A laser rangefinder under a drone measures its height over the pad. This part carries it below the battery tray.

Datum: the middle between four posts; forward is towards the nose.
- Posts: 6 mm round, M3, hanging 25 mm down from the tray, 43 mm to each side and 14 mm fore and aft. Screws enter from below.
- A 16 mm cross tube of the landing gear passes between the posts, directly over the datum; its underside is 19 mm below the tray.
- Rangefinder: 77 g, 56 mm wide and 42 mm long, with two M3 threads in its flat top, 18 mm to each side. Its centre is 16 mm forward of the datum. It looks straight down.
- Rain and landing shocks of 2 g.
- 40 a year.

All the fixings lie in one level plane, so a flat plate does. At 2 g the rangefinder pulls with only 1.5 N, and 2 mm 6061 is ample.

The plate is 100 x 46 mm with 6 mm corners. That leaves 7 mm from the post holes' centres to the side edges. It is set 2 mm forward of the posts' middle, towards the rangefinder, whose screws' centres then keep 9 mm to the front edge.

Those two screws go in from above. With the rangefinder 16 mm forward, their heads stand clear of the cross tube, which passes 6 mm over the plate. The rangefinder is screwed on first, and the pair is then hung on the posts from below.

All six holes are 3.4 mm for M3. The plate is laser-cut, deburred and black anodised.

The part in CadQuery (millimetres):

```python
"""Rangefinder plate. The middle between the posts lies at x = -35, y = -140; forward is -y, and the rangefinder hangs under z = 0."""

import cadquery as cq

PLATE_T = 2
M3_CLEAR = 3.4
LEG_Y = 140
RANGER_AT = (-35, -156)
RANGER_PLATE = (100, 46)
RANGER_POSTS = [(RANGER_AT[0] + x, -LEG_Y + y) for x in (-43, 43) for y in (-14, 14)]
RANGER_SCREWS = [(RANGER_AT[0] + x, RANGER_AT[1]) for x in (-18, 18)]

plate = (
    cq.Workplane("XY")
    .center(RANGER_AT[0], -LEG_Y - 2)
    .rect(*RANGER_PLATE)
    .extrude(PLATE_T)
    .edges("|Z")
    .fillet(6)
)
holes = (
    cq.Workplane("XY")
    .pushPoints(RANGER_POSTS + RANGER_SCREWS)
    .circle(M3_CLEAR / 2)
    .extrude(PLATE_T)
)

result = plate.cut(holes)
```
